Four belt-driven axes per machine each need an anchor that ties the carriage to its belt: 1,200 a year. Take x along the belt from the anchor's middle, y from midway between the two strands, z up from the motor's mounting face.

The belt is HTD 3M, 15 wide, at z 10 to 25. Its toothed face lies at y 9.17, with the teeth pointing inward. The return strand mirrors it, and its tooth tips reach y −7.9. The fixed floor lies at z 8; a groove in it, 24.5 wide about y 0, runs under the anchor with its bottom at z 5. The carriage's underside is at z 33, with M3 screws coming down at x ±6, y 0 and a 3 mm pin at the centre. A separate clamping plate presses on the belt's back; its M3 screws are at x ±10.5, z 27.5. At the ends of travel, pulley flanges come within 22 mm of the anchor's middle. The motor can pull with 220 N.

The anchor must hold 220 N without relying on friction, so it takes the belt by its teeth. Ten grooves at 3 mm pitch share the pull at about 22 N each. They make the block 30 mm long, which still leaves 7 mm to the nearest pulley flange.

It is milled from 6061-T6. Each groove is cut into the face, parallel to the teeth, with a 1.8 mm ball-nose cutter set 1.25 mm deep, which gives a round bottom to suit the HTD tooth.

The block is 15 mm deep and stops 2 mm short of the return strand's teeth. Its foot clears the groove in the floor by 4.5 mm. The clamping plate's threads lie above the belt, so the belt needn't be pierced.

A 3 mm pin pressed into the top takes the pull in shear: 220 / 7.07 = 31 MPa. The two M3 screws clamp the block to the carriage, against the twist and tipping of a pull that acts beside the pin and below it.

CAD program (build123d, mm):

```python
"""Belt anchor."""

from build123d import *

BELT_PITCH = 3
PULLEY_D = 18.34
TOOTH_W = 1.8
TOOTH_H = 1.25
CEILING = 33
ANCHOR_TEETH = 10
ANCHOR_FOOT = 9.5
ANCHOR_SCREWS = [(-6, 0), (6, 0)]
ANCHOR_L = ANCHOR_TEETH * BELT_PITCH
JAW_SCREWS = [(-10.5, 27.5), (10.5, 27.5)]
DOWEL_D = 5
PIN_D = 3
PIN_L = 10
DOWEL_PRESS, DOWEL_SLIP, PIN_PRESS, PIN_SLIP = (d + fit for d in (DOWEL_D, PIN_D) for fit in (-0.02, 0.03))
PITCH = {3: 0.5, 4: 0.7, 5: 0.8, 6: 1}
WAYS = {"+X": (1, 0, 0), "-X": (-1, 0, 0), "+Y": (0, 1, 0), "-Y": (0, -1, 0), "+Z": (0, 0, 1), "-Z": (0, 0, -1)}
CUT = Mode.SUBTRACT
DOWN = (Align.CENTER, Align.CENTER, Align.MAX)


def span(size, middle=0):
    return middle - size / 2, middle + size / 2


def spots(side, level, points=((0, 0),)):
    """Places on the face that looks toward side; the points are the two other coordinates."""
    k = "XYZ".index(side[1])
    return [Plane((*p[:k], level, *p[k:]), (0, 1, 0) if k == 0 else (1, 0, 0), WAYS[side]).location for p in points]


def area(x, y, mode=Mode.ADD, r=0):
    with Locations((sum(x) / 2, sum(y) / 2)):
        if r:
            RectangleRounded(abs(x[1] - x[0]), abs(y[1] - y[0]), r, mode=mode)
        else:
            Rectangle(abs(x[1] - x[0]), abs(y[1] - y[0]), mode=mode)


def block(x, y, z, mode=Mode.ADD):
    with Locations((sum(x) / 2, sum(y) / 2, sum(z) / 2)):
        Box(abs(x[1] - x[0]), abs(y[1] - y[0]), abs(z[1] - z[0]), mode=mode)


def drill(places, d, depth):
    with Locations(*places):
        Cylinder(d / 2, depth, align=DOWN, mode=CUT)


def tap(places, m, depth):
    """A blind thread, with its core hole three pitches deeper."""
    core, bottom = m - PITCH[m], depth + 3 * PITCH[m]
    drill(places, m, depth)
    drill(places, core, bottom)
    with Locations(*[p * Pos(0, 0, -bottom) for p in places]):
        Cone(0, core / 2, 0.3 * core, align=DOWN, mode=CUT)


def lead_in(places, d, size=0.3):
    with Locations(*places):
        Cone(d / 2, d / 2 + size, size, align=DOWN, mode=CUT)


def ream(places, d, depth):
    """A blind seat for a dowel, with its pilot hole running on."""
    pilot, bottom = round(d - 0.2, 1), depth + 0.5
    drill(places, d, depth)
    drill(places, pilot, bottom)
    with Locations(*[p * Pos(0, 0, -bottom) for p in places]):
        Cone(0, pilot / 2, 0.3 * pilot, align=DOWN, mode=CUT)
    lead_in(places, d)


def pad(places, a, b, r, height, mode=Mode.ADD):
    """A rectangle with round corners, raised from each place or, with CUT, sunk into it."""
    with BuildSketch(*places, mode=Mode.PRIVATE) as outline:
        area(span(a), span(b), r=r)
    extrude(outline.sketch, -height if mode == CUT else height, mode=mode)


ANCHOR_GROOVES = [BELT_PITCH * (k - (ANCHOR_TEETH - 1) / 2) for k in range(ANCHOR_TEETH)]

with BuildPart() as anchor:
    block(span(ANCHOR_L), (PULLEY_D / 2 - 15, PULLEY_D / 2), (ANCHOR_FOOT, CEILING))
    drill(spots("+Z", CEILING, [(x, PULLEY_D / 2 - TOOTH_H + TOOTH_W / 2) for x in ANCHOR_GROOVES]), TOOTH_W, CEILING)  # HTD 3M
    pad(spots("+Y", PULLEY_D / 2, [(x, ANCHOR_FOOT) for x in ANCHOR_GROOVES]), TOOTH_W, 2 * CEILING, 0, TOOTH_H - TOOTH_W / 2, CUT)
    ream(spots("+Z", CEILING), PIN_PRESS, PIN_L / 2)
    tap(spots("+Z", CEILING, ANCHOR_SCREWS), 3, 8)
    tap(spots("+Y", PULLEY_D / 2, JAW_SCREWS), 3, 8)

result = anchor.part
```
